We need a guard for the needle arm of a benchtop analyser. Millimetres: x forward, y across from the centreline, z up from the bench.

The arm, 12 wide, comes out of the housing and ends at x 296. At the top of its 50 stroke its upper side stands at z 178.5 and its hose reaches z 184. It rises with up to 120 N, so no finger may get above it. The needle points down at x 290 and parks with its tip at z 130.

The housing wall is flat at x 281 out to y ±28, then follows an 84 radius about x 360. Two seats, 14 across, are sunk into it to x 282 at y ±44, z 166. Each has a 4.5 hole that a driver reaches only from inside the housing. Below z 129 the wall is open from y -34 to y 67, where the used cups leave with their tops at z 116.

A cup disc, 162 across, turns below about x 360. Its top is flat at z 120 out to a 56 radius, then falls to z 113 at the rim, and the disc must lift 7 to come off its hub. Cups 17 across at x 325, y ±61 must lift out freely. A clear shield begins at z 202. Hands push with 50 N. 400 a year.

The guard must stay on unless someone opens the instrument, so it is held from behind: two bosses, 10 across, stand on the sunk seats and take M4 heat-set inserts.

At 400 a year a small ABS moulding pays, with 2.5 walls. It is a hood, open below for the needle and open behind, so the mould needs only a straight pull. Sides and roof lean 2° for that. The bosses are cored right to the front wall, so that no solid lump sinks there. Their own walls are still 2.7 thick at the foot, where 1.5 is the rule on a 2.5 wall, so faint rings may show; a fine texture on the nose hides them.

The nose stands at x 320, which leaves 21 inside ahead of the arm. At about 110 wide, with rounded front corners, it clears the cups at y ±61. The lower edge runs from z 121 at the back to 128 at the nose, so the parked needle doesn't show. The roof is at z 200, under the shield. The rear rim follows the wall 1 away, so that the bosses seat first.

A nearly level edge at z 132 wouldn't keep fingers out. It would stand 12 above the disc at the nose and up to 18 at the sides, where the disc falls away. With the needle down, the arm's upper side is at z 128.5, so a finger could slip in and over it. So the edge follows the disc's curve, 8 above it at the nose and 7.6 at the back, since it leans 1° for the mould. ISO 13857 allows a slot of 8 from 20 away, and the arm ends 24 behind the nose. The disc can still lift its 7. Under a straight slope between the same two heights it couldn't, since that comes within about 6 of the disc near y 40.

At y 55 the rim has no wall behind it below z 129, since the cups' opening reaches up to there and out to y 67. A finger could get in there behind the rim, and the arm is only some 50 away. So the housing's designer is asked to bring the top of that opening down by 8, to z 121, in the housing's own mould. That leaves 5 above the cups.

The part in FreeCAD (millimetres):

```python
"""Sipper shroud, in the brief's coordinates.

The front is the housing's front moulding, and its recess is the wall that the brief describes.
CAP is a valve cap higher up on the same wall, which isn't built here.
"""

import math
import FreeCAD as App
import Part
from FreeCAD import Vector

HALF = 181
RIDGE = 445
SEAM_X = 289
SEAM_Z = 175
SEAM_R = 900
FRONT_ROWS = [(-12, 379, 64, 10, 0, 0), (10, 379, 64, 10, 0, 0.5), (21, 379, 64, 10, 0, 1), (24, 379, 64, 10, 0, 1), (25, 384, 59, 12, 0, 1), (27, 389, 58, 13, 0, 0.7),
              (40, 394, 56, 14, 0, 0), (56, 396, 53, 14, 0, -0.2), (66, 396, 52, 14, 0, -0.8), (67, 396, 51, 14, 0.14, -1), (71, 396, 50, 14, 0.8, -1), (72, 396, 50, 14, 0.94, -1),
              (73, 396, 50, 14, 1, -1), (86, 396, 48, 14, 1, -0.3), (150, 394, 41, 14, 1, 0), (220, 384, 34, 14, 1, 0), (290, 367, 26, 14, 1, 0), (350, 345, 19, 14, 1, 0), (410, 316, 12, 14, 1, 0), (452, 293, 9, 14, 1, 0)]
RECESS_X, RECESS_R, RECESS_LEAN, CHEEK_BLEND = 281, 84, 70, 26
POD_HALF, POD_WALL, POD_GAP, POD_CROWN, POD_EDGE = 55, 2.5, 1, 13, 11
CAP, SHROUD = (367, 444, 326), (121, 200, 320)  # underside, top, nose; the shroud's underside rises toward its nose
POD_STUD_Y, POD_STUD_Z = 44, {CAP: 405.5, SHROUD: 166}
POD_SEAT = 285
POD_BOSS = 10
BALL_COLLAR = 1.5
CATCH_T = 1.5
INSERT_HOLE = 5.7
INSERT_DRAFT = 0.6
CAROUSEL_X = 360
DISC_R, DISC_FLAT, DISC_FALL = 81, 56, 7  # the cup disc's rim, its flat middle, and how far its top falls between them
EDGE_Z, EDGE_LEAN = 128, 1  # the shroud's lower edge at the nose, 8 above the disc, and its lean for the mould, in degrees
X = Vector(1, 0, 0)


def seam_x(z):
    """Where the seam between the front and the housing's cover stands at a height."""
    return SEAM_X - SEAM_R + math.sqrt(SEAM_R ** 2 - (z - SEAM_Z) ** 2)


def soft_min(a, b, blend):
    return min(a, b) - blend / 2 * math.log(1 + math.exp(-2 * abs(a - b) / blend))


def recess_x(y):
    """The recess in plan: flat in the middle, round about the cup disc, then leaning out."""
    lean = math.radians(RECESS_LEAN)
    on_arc = min(abs(y), RECESS_R * math.sin(lean))
    x = CAROUSEL_X - math.sqrt(RECESS_R ** 2 - on_arc ** 2) + (abs(y) - on_arc) * math.tan(lean)
    return -soft_min(-x, -RECESS_X, 3)


def front_point(y, row):
    """A point of the front's outer skin."""
    z, nose, crown, full, share, _ = row
    side, across = seam_x(z), min(abs(y) / HALF, 1)
    x = side + (nose - side - crown * across ** 2) * (1 - across ** full) ** 0.45
    x += share * (soft_min(x, recess_x(y), min(CHEEK_BLEND, max(x - RECESS_X, 4) * 0.45)) - x)
    return Vector(x, y * (1 - 0.02 * (x - side) / HALF * across ** 8), z)


def between(a, b, f):
    return tuple(u + f * (v - u) for u, v in zip(a, b))


def front_rows():
    """The table with its corners rounded, at steps that are short where the outline turns."""
    rows = FRONT_ROWS
    for _ in range(4):
        rows = [rows[0], *(between(a, b, f) for a, b in zip(rows, rows[1:]) for f in (0.25, 0.75)), rows[-1]]
    spine = [front_point(0, r) + X * (front_point(160, r).x / 2) for r in rows]
    steps = [4.5 + min(max(r[0] - 74, 0) / 7, 16) + max(16 - r[0], 0) / 3 + 7 * math.sin(math.pi * r[4]) for r in rows]
    run = [0]
    for a, b, step in zip(spine, spine[1:], steps):
        run.append(run[-1] + (b - a).Length / step)
    count = round(run[-1])
    spaced = []
    for k in range(count + 1):
        s = run[-1] * k / count
        i = next((i for i, r in enumerate(run) if r > s), len(run) - 1)
        spaced.append(between(rows[i - 1], rows[i], (s - run[i - 1]) / (run[i] - run[i - 1])))
    return spaced


ROWS = front_rows()


def face_x(y, z):
    """How far forward the front's skin stands at a place."""
    a, b = next((a, b) for a, b in zip(ROWS, ROWS[1:]) if b[0] >= z)
    return front_point(y, between(a, b, (z - a[0]) / (b[0] - a[0]))).x


def cone(points, d, length, draft=0.75):
    """Bosses and cored holes that widen forward (or narrow, for a negative draft)."""
    end = d / 2 + length * math.tan(math.radians(draft))
    return Part.makeCompound([Part.makeCone(d / 2, end, length, p, X) for p in points])


PAD_X = POD_SEAT - BALL_COLLAR - CATCH_T


def pod_seats(pod):
    """The ends of a pod's bosses: the cap's leave room for its snap studs, the shroud's stand on the sunk seats."""
    return [Vector(POD_SEAT if pod == CAP else PAD_X, side * POD_STUD_Y, POD_STUD_Z[pod]) for side in (-1, 1)]


def behind_pod(pod):
    """All that lies behind the rim of cap or shroud, which follows the recess."""
    sections = []
    for z in (pod[0] - 30, pod[0], (pod[0] + pod[1]) / 2, pod[1], pod[1] + 30):
        line = [Vector(face_x(y, min(z, RIDGE)) + POD_GAP, y, z) for y in range(-70, 71, 7)]
        rim = Part.BSplineCurve()
        rim.interpolate(Points=line, Parameters=[float(i) for i in range(len(line))])
        box = [line[-1], Vector(240, 70, z), Vector(240, -70, z), line[0]]
        sections.append(Part.Wire([rim.toShape(), *(Part.LineSegment(a, b).toShape() for a, b in zip(box, box[1:]))]))
    return Part.makeLoft(sections, True, False, False, 8)


def pod_body(pod, wall=0.0):
    """Cap or shroud as one solid that reaches into the recess wall; with a wall, the room inside it."""
    low, high, nose = pod
    back, half, lean, corner = RECESS_X - 15, POD_HALF - wall, math.tan(math.radians(2)), nose - POD_CROWN - wall
    wide = half + lean * (corner - back)
    z = low - 5
    sides = Part.makePolygon([Vector(corner, -half, z), Vector(back, -wide, z), Vector(back, wide, z), Vector(corner, half, z)])
    front = Part.Arc(Vector(corner, half, z), Vector(nose - wall, 0, z), Vector(corner, -half, z)).toShape()
    body = Part.Face(Part.Wire([*sides.Edges, front])).extrude(Vector(0, 0, high - low + 10))
    body = body.makeFillet(POD_EDGE + 1 - wall, [e for e in body.Edges if abs(e.CenterOfMass.x - corner) < 0.01])

    # the sloping top and underside, seen from the side
    x1, x2 = back - 10, nose + 10
    profile = Part.makePolygon([
        Vector(x1, -100, low + 1.5 * lean * (x1 - nose)),
        Vector(x2, -100, low + 1.5 * lean * (x2 - nose)),
        Vector(x2, -100, high - wall - lean * (x2 - RECESS_X)),
        Vector(x1, -100, high - wall - lean * (x1 - RECESS_X)),
        Vector(x1, -100, low + 1.5 * lean * (x1 - nose)),
    ])
    body = body.common(Part.Face(profile).extrude(Vector(0, 200, 0)))

    top = max(body.Faces, key=lambda f: f.CenterOfMass.z)
    return body.makeFillet(POD_EDGE - wall, [e for e in top.Edges if e.CenterOfMass.x > back + 1])


def under_edge():
    """All that lies under the shroud's lower edge, which follows the cup disc so closely that no finger gets over the arm."""
    nose, reach = SHROUD[2], DISC_R + 9
    points = [(DISC_R, -DISC_FALL), (reach, -DISC_FALL), (reach, -30), (0, -30), (0, 0), (DISC_FLAT, 0)]
    outline = Part.makePolygon([Vector(x, 0, z) for x, z in points])
    # the arc leaves the flat middle level and ends at the rim
    run = DISC_R - DISC_FLAT
    r = (run ** 2 + DISC_FALL ** 2) / (2 * DISC_FALL)
    a = math.atan2(DISC_FALL, run)
    middle = Vector(DISC_FLAT + r * math.sin(a), 0, r * math.cos(a) - r)
    arc = Part.Arc(Vector(DISC_FLAT, 0, 0), middle, Vector(DISC_R, 0, -DISC_FALL)).toShape()
    under = Part.Face(Part.Wire([*outline.Edges, arc])).revolve(Vector(0, 0, 0), Vector(0, 0, 1), 360)
    under.translate(Vector(CAROUSEL_X, 0, EDGE_Z))
    under.rotate(Vector(nose, 0, EDGE_Z), Vector(0, 1, 0), -EDGE_LEAN)
    return under


pod = SHROUD
room = pod_body(pod, POD_WALL)

shell = pod_body(pod).cut(room)
shell = shell.cut(behind_pod(pod))
shell = shell.cut(under_edge())

# two bosses for inserts
bosses = cone(pod_seats(pod), POD_BOSS, 45, 0.6).common(pod_body(pod, POD_WALL / 2))
shell = shell.fuse(bosses).removeSplitter()

# cored to the wall, so that the face sinks less
cores = cone(pod_seats(pod), INSERT_HOLE, 45, -INSERT_DRAFT).common(room)
shell = shell.cut(cores)

result = shell.removeSplitter()
Part.show(result)
```
